A gemstone is waxed to a 6.35 mm brass stick, and this nut makes the chuck grip it. Datum: the open end of the chuck's jaws, z 0, with z running back along the spindle.

The spindle has four slit jaws bored 6.38 mm. Outside they taper from 8.2 mm at z 0 to 10.6 at z 4.5, then run plain to z 8. An M12 x 1 thread follows to z 18, and the spindle's 20 mm handle begins at z 20. The stick must slide freely when the nut is slack, and hold against 8 N at the stone's edge, 5 mm off axis, when it is tightened by hand.

The lap's surface crosses the spindle's axis 32 mm in front of the jaws, with the spindle up to 70 degrees from upright. The nut must clear it. Wet hands. 200 a year.

The nut closes the jaws with an inner cone of their own taper, 30 degrees included. Its mouth is 8.5 mm, so it meets the jaws 0.56 mm up their taper. About a tenth of a turn more draws it 0.09 mm and closes the bore by 0.05 mm, past the 0.03 mm of clearance on the stick.

Behind the cone, 10.5 mm of M12 x 1 thread leaves more than 8 mm engaged. The nut is 16.5 mm long and stops nearly 3 mm short of the handle, so it always tightens on the jaws first.

It is 20 mm across, flush with the handle, and knurled. The front has a 4 mm bevel. At 70 degrees a square corner would clear the lap by about 1.8 mm; with the bevel it is 3.1. I turn it from C360 brass, which does not rust.

The part in CadQuery (millimetres):

```python
"""Collet nut. Here z 0 is its front face, which stands 0.66 mm behind the open end of the jaws when tight; z runs back, as in the brief."""

import cadquery as cq

EDGE = 0.5
CHUCK_D = 12
JAW_D = (8.2, 10.6)
CONE_L = 4.5
HANDLE_D = 20
COLLET_D, COLLET_L, COLLET_MOUTH, COLLET_THREAD, COLLET_NOSE = HANDLE_D, 16.5, 8.5, 10.5, 4

COLLET_SEAT = CONE_L * (COLLET_MOUTH - JAW_D[0]) / (JAW_D[1] - JAW_D[0])  # where the nut's cone meets the jaws'

seat = cq.Solid.makeCone(JAW_D[0] / 2, JAW_D[1] / 2, CONE_L, pnt=cq.Vector(0, 0, -COLLET_SEAT))

nut = (
    cq.Workplane("XY")
    .circle(COLLET_D / 2)
    .extrude(COLLET_L)  # knurled
    .faces("<Z")
    .edges()
    .chamfer(COLLET_NOSE)
    .faces(">Z")
    .edges()
    .chamfer(EDGE)
    .cut(cq.Workplane(obj=seat))
    .faces(">Z")
    .workplane(origin=(0, 0, COLLET_L))
    .hole(CHUCK_D - 1, COLLET_L - (CONE_L - COLLET_SEAT))
    .faces(">Z")
    .workplane(origin=(0, 0, COLLET_L))
    .hole(CHUCK_D, COLLET_THREAD)  # M12 x 1
)

result = nut
```
